Background: a plasma cutting table has a grate of crossed slats. The long slats carry most of the sheet; this one crosses them and keeps them upright and evenly spaced.

Heights count down from the grate's top plane, and lengths from the slat's middle.

1. Its ends rest on two ledges 36 mm down and are tack-welded to them, since the ledges are painted and the current must pass. The upright flanges behind them are 962 mm apart.
2. It crosses 23 long slats, each 3 mm thick and 40 mm apart, the middle one at 0. They drop in from above. Each has a slot from below that ends 23.5 mm down.
3. Both kinds of slat finish level at the top.
4. The sheet should touch as little metal as possible, so that the jet passes.
5. The slat shares a 130 A return current, from the sheet to the ledges.
6. It burns away and is renewed: 5,700 a year, and spares.

A part that burns away should be one flat cut, so the slat is laser-cut from 3 mm S235 sheet. The sheet is pickled and left bare, because scale or paint would block the current.

It is 961 mm long, which leaves 0.5 mm at each end, and 36 mm high from ledge to top plane.

The ledges are legs of 40 x 40 x 4 mm angles, and a rolled angle of that size has a radius of about 6 mm in its root. Square lower corners would land on it and hold the slat about 3.6 mm too high, so both are cut off at 45 degrees, 7 mm each way. That clears the radius even when the slat is pushed against one flange, and 28.5 mm of each end still rests on its ledge. The long slats end in such angles too. The same cut is asked of their designer, or they would stand about 3.6 mm above this slat.

The upper edge is a row of teeth 12 mm deep at 40 mm pitch. Apart from the two ends, each tip is only 4 mm wide, so little metal lies under the jet. The gullets are 8 mm wide at the floor, and the slots for the long slats start there, so no tip is lost to a slot.

Each slot is 3.4 mm wide, for 0.4 mm of play, and ends 24.5 mm below the top. That is 1 mm deeper than the long slat needs, so the long slats can't ride up on this one. A strip of 11.5 mm stays whole below the slots and holds the comb together.

CAD program (build123d, mm):

```python
"""Cross slat. x runs along it from its middle, and y points up from half its height: the grate's top plane is at y = 18."""

from build123d import *

CUT = Mode.SUBTRACT
TRAY = (970, 1940)
TRAY_ANGLE = (40, 40, 4)
SLAT_THICK = 3
LONG_SLATS = 23
LONG_PITCH = 40
TOOTH_DEPTH, TOOTH_TIP, TOOTH_GULLET = 12, 4, 8
ROOT_CUT = 7  # clears the radius of about 6 in the root of a rolled angle
SLAT_HEIGHT = TRAY_ANGLE[1] - TRAY_ANGLE[2]
span = TRAY[0]
count = LONG_SLATS
pitch = LONG_PITCH
teeth = 1
edge = 1

top, tooth = SLAT_HEIGHT / 2, pitch / teeth
with BuildPart() as piece:
    with BuildSketch() as outline:
        Rectangle(span - 2 * TRAY_ANGLE[2] - 1, SLAT_HEIGHT)
        chamfer(outline.vertices().group_by(Axis.Y)[0], ROOT_CUT)  # both lower corners
        if edge < 0:
            with Locations((0, -TRAY_ANGLE[2])):
                Rectangle(span - 2 * TRAY_ANGLE[0] - 4, SLAT_HEIGHT)
        with GridLocations(tooth, 0, teeth * (count + 1) - 1, 1):
            Polygon(((TOOTH_TIP - tooth) / 2, top), (-TOOTH_GULLET / 2, top - TOOTH_DEPTH), (TOOTH_GULLET / 2, top - TOOTH_DEPTH), ((tooth - TOOTH_TIP) / 2, top), align=None, mode=CUT)
        with Locations((0, edge * top - TOOTH_DEPTH / 2)), GridLocations(pitch, 0, count, 1):
            Rectangle(SLAT_THICK + 0.4, SLAT_HEIGHT + 1, mode=CUT)
    extrude(amount=SLAT_THICK)

result = piece.part
```
